A contactor's armature moves 5 mm rearward and must take four bridges along for 3.5, a million times; 300,000 a year. In mm from the housing's front face and centre axis, contacts open, there are guide windows 9.8 high at x ±1 to 9.5 and ±11.5 to 20.5; a stop wall at depth 17.2, where partitions at x 0 and ±10.5 end, with slits 0.7 to 2.5 beside them up to z ±14.1; rear guide ribs at z ±11.5; bridges 6.4 wide and 1.2 thick, with 4.8 x 9.8 necks, at x ±5.25 and ±15.75, depth 8.8, under springs 3.1 inside and 6.7 long; a 14 thick armature yoke from 18.6 to 24.6 on a 2.5 x 18 pin; and a 22 return spring at 24.6. The springs total 17 N closed, lanes need 6.3 of creepage, and the front must show the state and push a clip-on block.

The guide windows leave little play, so I mould the slider in PBT-GF30 V0, which takes up little moisture. Its blocks are 9.4 mm high and run with 0.2 mm on each side.

Each bridge window is 5.5 mm wide and 7.9 mm deep. A spring pip takes 1 mm of that depth, and the 6.4 mm bridge still passes on edge through the 6.9 mm left, then turns flat. A 1.5 mm ledge behind it lifts it off when the magnet lets go.

Six fins, 1.1 mm thick, reach forward to depth 10.5. After the 5 mm stroke they still overlap the partitions by 17.2 - 15.5 = 1.7 mm. A plate 36 mm high screens the armature from the contacts.

The pin has 2.7 mm holes, so the armature can tilt a little and seat flat. The cradle beside the yoke also seats the return spring. Two lugs stand 8 mm out at the front when open and 3 mm when closed.

The part in build123d (millimetres):

```python
"""Carrier."""

from math import radians, tan
from build123d import *

DRAFT = 0.5
WALL = 1.5
PLAY = 0.2
EDGE = 0.4
SLOPE = tan(radians(DRAFT))
SIDES, CUT = (1, -1), Mode.SUBTRACT
HALF = 22.5
PITCH = 10.5
LANES = [PITCH * (k - 1.5) for k in range(4)]
PARTITIONS = [PITCH * k for k in (-1, 0, 1)]
GAP = 3.5
FLOOR, FLOOR_BACK = 15.8, 17.2  # the wall between contacts and magnet
STRIP = 1.5
TIP_H = 1
LEDGE = FLOOR - STRIP - 2 * TIP_H - GAP
PIP_D = 2.4
PIP_H = 0.6
TOWER_H, WING_BACK = 4.7, 26.5
TOWERS = [(1.2, 9.3, -3.2), (11.7, 20.3, -2.6)]  # from x, to x, front
LUG = [(8.5, -3), (8.5, -8, EDGE), (2.1, -8, EDGE), (2.1, -6.4, EDGE), (6.8, -6.4), (6.8, -3)]
WINDOW_W = 5.5
WINDOW_Y = 0.9
PLATE_BACK = 18.6
CRADLE = 2
CRADLE_H = 9
PIN_D = 2.5
FIN_X, FIN_T, FIN_Y, FIN_Z, PLATE_Z, SPIGOT = TOWERS[0][0], 1.1, 10.5, 14, 18, 3.5
STACK = 14
YOKE = 6
YOKE_BACK = PLATE_BACK + YOKE
PIN_Y = PLATE_BACK + YOKE / 2
POST_Z = 11.5
LIP = 1.3


def rect(u0, u1, v0, v1, r=0):
    return [(u0, v0, r), (u1, v0, r), (u1, v1, r), (u0, v1, r)]


def placed(outline, su=1, sv=1, du=0):
    """An outline flipped by su and sv, and shifted by du."""
    return [(du + su * u, sv * v, *r) for u, v, *r in outline]


def section(axis, at):
    return {"X": Plane.YZ.offset(at), "Y": Plane.XZ.offset(-at), "Z": Plane.XY.offset(at)}[axis]


def draw_out(sketch, axis, start, end, mode, taper):
    way = Vector(*[(axis == a) * (end - start) for a in "XYZ"]).normalized()
    with BuildPart(mode=Mode.PRIVATE) as feature:
        extrude(sketch.sketch, amount=abs(end - start), dir=way)
        if taper:
            draft([f for f in feature.faces() if abs(f.normal_at().dot(way)) < 0.5], Plane(section(axis, start).origin, z_dir=way), taper)
    add(feature.part, mode=mode)


def prism(axis, outline, start, end, mode=Mode.ADD, taper=0):
    """Sketches an outline at start and extrudes it along the axis to end, narrowing by taper."""
    with BuildSketch(section(axis, start)) as sketch:
        Polygon(*[p[:2] for p in outline], align=None)
        for u, v, r in (p for p in outline if p[2:] and p[2]):
            fillet(sketch.vertices().sort_by_distance((u, v))[0], r)
    draw_out(sketch, axis, start, end, mode, taper)


def rod(axis, centre, d, start, end, mode=Mode.ADD, taper=0):
    with BuildSketch(section(axis, start)) as sketch:
        with Locations(centre):
            Circle(d / 2)
    draw_out(sketch, axis, start, end, mode, taper)


cradle, wing, root, relief = STACK / 2 + PLAY, TOWERS[1][1], PLATE_BACK - 0.5, TOWER_H * SLOPE
with BuildPart() as part:
    for s in SIDES:
        for (x0, x1, front), x in zip(TOWERS, LANES[2:]):
            prism("Z", placed([(x0, root), (x0, front, EDGE), (x1, front, EDGE), (x1, root)], s), 0, TOWER_H, taper=DRAFT)
            # window for a bridge and its spring, and coring at both ends
            prism("Z", rect(s * x - WINDOW_W / 2 - relief, s * x + WINDOW_W / 2 + relief, WINDOW_Y - relief, LEDGE + relief), TOWER_H, 0, CUT, DRAFT)
            for ends in ((front + LIP, WINDOW_Y - 1), (LEDGE + WALL, FLOOR_BACK - PLAY)):
                prism("Z", rect(s * x - WINDOW_W / 2, s * x + WINDOW_W / 2, *ends, EDGE), TOWER_H, WALL / 2, CUT, DRAFT)
        prism("Z", placed(LUG, s), 0, TOWER_H - 0.1, taper=DRAFT)
        prism("Z", rect(s * (wing - WALL), s * wing, root, WING_BACK), 0, POST_Z - PLAY, taper=DRAFT)  # rear guide, and wing for an interlock
        for back, high in ((YOKE_BACK, CRADLE_H), (YOKE_BACK + WALL, SPIGOT)):  # cradle, with seat and spigot for the return spring
            prism("Z", rect(s * cradle, s * (cradle + CRADLE), root, back), 0, high, taper=DRAFT)
        for x in PARTITIONS:  # fins that overlap the partitions over the whole stroke and keep the arcs apart
            prism("Z", placed(rect(FIN_X, FIN_X + FIN_T, FIN_Y, root), s, du=x), 0, FIN_Z, taper=DRAFT)
    for half, high in ((wing, POST_Z - PLAY), (PITCH + FIN_X + WALL, PLATE_Z)):  # plate that screens the armature from the contacts
        prism("Z", rect(-half, half, FLOOR_BACK, PLATE_BACK), 0, high, taper=DRAFT)
    mirror(about=Plane.XY)
    for x in LANES:  # spring pips and pin holes
        rod("Y", (x, 0), PIP_D, WINDOW_Y - PIP_H, WINDOW_Y + 1)
    rod("X", (PIN_Y, 0), PIN_D + PLAY, -PITCH, PITCH, CUT)  # the armature floats here and so seats flat
    for s in SIDES:
        rod("X", (PIN_Y, 0), PIN_D + 2 * PLAY, s * PITCH, s * HALF, CUT)

result = part.part
```
